One carrier on a feeder unit's left wall, inner face x 2, holds switch handle, interlocks and front plate (mm from left, front and underside). At y/z it takes 6 mm stud tails at 40/102, 44/26, 90/140 and 70/172, 5 mm pivots for a hasp at 16/174 and a door pawl at 8.5/53 (x 37), and M5 wall screws at 20/188, 88/188, 72/27, 66/120 and 17/66; the front plate's M4 screws are at x/z 14/24.5, 28.4/24.5, 28.4/34.5, 20/185 and 44/185, its bosses ending at y 2. It stops the lever at y 2, z 50, backs a 6 mm interlock pin at y/z 74/103 from above, short of a slide at x 10, and at y 100 guides a sliding plate's slot, x 32 to 34.5, z 190.2 to 198.1. A door tug pulls 520 N forward at x 60, z 51, on a hook whose 4 mm pin swings within x 24.5 to 31.5, z 45.7 to 60.3, and reaches back to y 26.5; a gusset backs the underside, z 17.5; 3,000 a year.

All these points can sit on one folded sheet, so their positions come from one laser-cut blank. It is 2 mm S355, painted once the studs are welded in.

The web lies flat on the wall and carries the studs. At the front, two flanges turn inward at y 2 to seat the front plate. The lower one rises to z 50 beside the wall, where its edge stops the lever, and then turns back as an ear for the door pawl.

The door's tug decides the steel. Alone, the lower flange would see some 1,340 MPa at its root (520 N x 56 mm on a section 32.6 x 2 mm). So the lower edge runs straight back to y 80, which gives the gusset a long weld.

A small ledge at z 106.5 stands 0.5 mm over the interlock pin. At the rear, a tongue 7.5 mm high reaches through the sliding plate's slot.

CAD program (CadQuery, mm):

```python
"""Operator frame. Lies on the left wall, and carries the studs, the face plate and the pull plate's tongue."""

from math import atan2, cos, degrees, radians, sin, tan
import cadquery as cq


def turn(p, angle):
    s, c = sin(radians(angle)), cos(radians(angle))
    return (p[0] * c - p[1] * s, p[0] * s + p[1] * c)


def plus(p, q):
    return (p[0] + q[0], p[1] + q[1], *p[2:])


def radial(r, angle, about=(0, 0)):
    return plus(turn((r, 0), angle), about)


def heading(p, q):
    return degrees(atan2(q[1] - p[1], q[0] - p[0]))


SHEET = 2
TAIL = 5
STUD_TAIL = 6
CLINCH = {3: (4.2, 6.3, 1.5), 4: (5.4, 7.9, 2), 5: (6.4, 8.7, 2), 6: (8.7, 11, 4)}  # self-clinching nuts: hole, body, height
MID = 98
PAN_HALF = 66
PULL_LEFT = MID - PAN_HALF
LATCH_STUD = (70, 172)
GUIDE_D = 6
TONGUE_Y, TONGUE_Z, TONGUE_WINDOW = 100, (190.5, 198), (13, 19, 176, 196)
INTERLOCK_PIN = (74, 103)
INTERLOCK_LASH = 0.5
HANDLE_AT = (40, 102)
HANDLE_OFF = 35
HANDLE_RESET = -9
SLIDE_X = 10
PAWL_X = 37
KNOB_FROM = 78
LEVER_EDGE = [(-50, -14), (-KNOB_FROM, -7.5)]           # its lower edge, along the lever
HASP_AT = (16, 174)
SLIDE_STUD = (90, 140)
ROCKER_AT = (44, 26)
PAWL_AT = (8.5, 53)
FRAME_FRONT, FRAME_LOW, FRAME_TOP, FRAME_WINDOW = 2, 17.5, 204, (24, 57, 124, 166, 10)
FRAME_FLANGES, TONGUE_TIP = (41, 165, 197), 39.5        # z: the lower flange's top, the upper one from and to; x
FRAME_SCREWS = [(20, 188), (88, 188), (72, 27), (66, 120), (17, 66)]
FRAME_FOOT = 80                                         # y of the end of its lower edge, and of the gusset under it
FACE = (-4, 56, 16.5, 206)                              # x, x, z, z
FACE_SCREWS = [(14, 24.5), (28.4, 24.5), (28.4, 34.5), (20, 185), (44, 185)]


def outline(*points):
    """A polygon; a third number rounds that corner."""
    corners = [p[:2] for p in points]
    s = cq.Sketch().polygon(corners + corners[:1])
    for p in points:
        if len(p) > 2:
            s = s.reset().vertices(cq.selectors.NearestToPointSelector((p[0], p[1], 0))).fillet(p[2])
    return s.reset()


def rect(u0, u1, v0, v1, r=0):
    return outline(*[(u, v, r) if r else (u, v) for u, v in ((u0, v0), (u1, v0), (u1, v1), (u0, v1))])


def discs(d, *centres):
    return cq.Sketch().push(centres).circle(d / 2).reset()


def bent(t, *path):
    """The section of a sheet along its middle line, bent with an inside radius of one thickness."""
    left, right = [], []
    ways = [heading(p, q) for p, q in zip(path, path[1:])]
    for p, a, b in zip(path, ways[:1] + ways, ways + ways[-1:]):
        bend = (b - a + 180) % 360 - 180
        for side, points in ((1, left), (-1, right)):
            corner = radial(t / 2 / cos(radians(bend / 2)), a + bend / 2 + 90 * side, p)
            points.append((*corner, t if bend * side > 0 else 2 * t) if abs(bend) > 0.01 else corner)
    return outline(*left, *right[::-1])


def slab(axis, a, b, sketch):
    """Extrudes a sketch from a to b along an axis.

    Sketches across x are in (y, z), across y in (x, z), across z in (x, y)."""
    plane, way = {"x": ("YZ", 1), "y": ("XZ", -1), "z": ("XY", 1)}[axis]
    return cq.Workplane(plane).workplane(offset=way * a).placeSketch(sketch).extrude(way * (b - a))


def reset_stop():
    """The height at which the lever's lower edge meets the frame's front, at RESET."""
    a, b = (plus(turn(q, HANDLE_OFF - HANDLE_RESET), HANDLE_AT) for q in LEVER_EDGE)
    return a[1] + (FRAME_FRONT - a[0]) * tan(radians(heading(b, a)))


t, h, low, top, (sill, head_low, head) = SHEET, SHEET / 2, FRAME_LOW, FRAME_TOP, FRAME_FLANGES
x, front, rear, ear, cheek = SHEET + h, FRAME_FRONT + 3 * t, TONGUE_Y - 2 * t, PAWL_X - 0.5 - h, PULL_LEFT - 0.3
ledge, start = INTERLOCK_PIN[1] + GUIDE_D / 2 + INTERLOCK_LASH, INTERLOCK_PIN[0] - 11
web = [(front, low), (FRAME_FOOT, low), (FRAME_FOOT, 36), (56, 50), (56, ledge + 3 * t, 6), (rear, ledge + 3 * t), (rear, top), (24, top), (16, head), (front, head)]
eye = [plus(q, PAWL_AT) for q in ((5.5, -6, 5), (5.5, 5.5, 5), (-5.5, 5.5, 5), (-5.5, -5, 5))]
tongue = [(12, 125), (cheek, 172), (cheek, TONGUE_Z[0]), *[(TONGUE_TIP, z, 3.5) for z in TONGUE_Z], (29.5, TONGUE_Z[1]), (29.5, top, 1.5), (12, top)]

frame = (
    slab("x", t, 2 * t, outline(*web))
    .cut(slab("x", t, 2 * t, rect(*FRAME_WINDOW)))
    .cut(slab("x", t, 2 * t, discs(CLINCH[5][0], *FRAME_SCREWS)))
    .cut(slab("x", t, 2 * t, discs(STUD_TAIL, HANDLE_AT, ROCKER_AT, LATCH_STUD, SLIDE_STUD)))
    .cut(slab("x", t, 2 * t, discs(TAIL, HASP_AT)))
)

# two flanges for the face plate; the lower one stops the handle, and turns back as the door pawl's ear
frame = (
    frame
    .union(slab("z", head_low, head, bent(t, (x, front), (x, FRAME_FRONT + h), (FACE[1] - 4, FRAME_FRONT + h))))
    .cut(slab("y", FRAME_FRONT, front, outline((16, head_low), (FACE[1], head_low), (FACE[1], head_low + 16))))
    .union(slab("z", low, reset_stop(), bent(t, (x, front), (x, FRAME_FRONT + h), (ear, FRAME_FRONT + h), (ear, front - 1))))
    .cut(slab("y", FRAME_FRONT, front - 1, outline((10.5, reset_stop()), (19, sill), (PAWL_X, sill), (PAWL_X, reset_stop()))))  # clears the door hook's pin
)
pawl_ear = slab("x", ear - h, ear + h, outline((front - 1, low), (20, low), (20, sill - 5, 5), *eye, (front - 1, sill + 2)))
frame = (
    frame
    .union(pawl_ear.cut(slab("x", ear - h, ear + h, discs(TAIL, PAWL_AT))))
    .cut(slab("y", FRAME_FRONT, FRAME_FRONT + t, discs(CLINCH[4][0], *FACE_SCREWS)))
    .union(slab("y", start, rear, bent(t, (x, ledge + 3 * t), (x, ledge + h), (SLIDE_X - 0.5, ledge + h))))
    .union(slab("z", tongue[0][1], top, bent(t, (x, rear), (x, TONGUE_Y + h), (tongue[0][0], TONGUE_Y + h))))
    .union(slab("y", TONGUE_Y, TONGUE_Y + t, outline(*tongue)).cut(slab("y", TONGUE_Y, TONGUE_Y + t, rect(*TONGUE_WINDOW, 1))))
)

result = frame
```
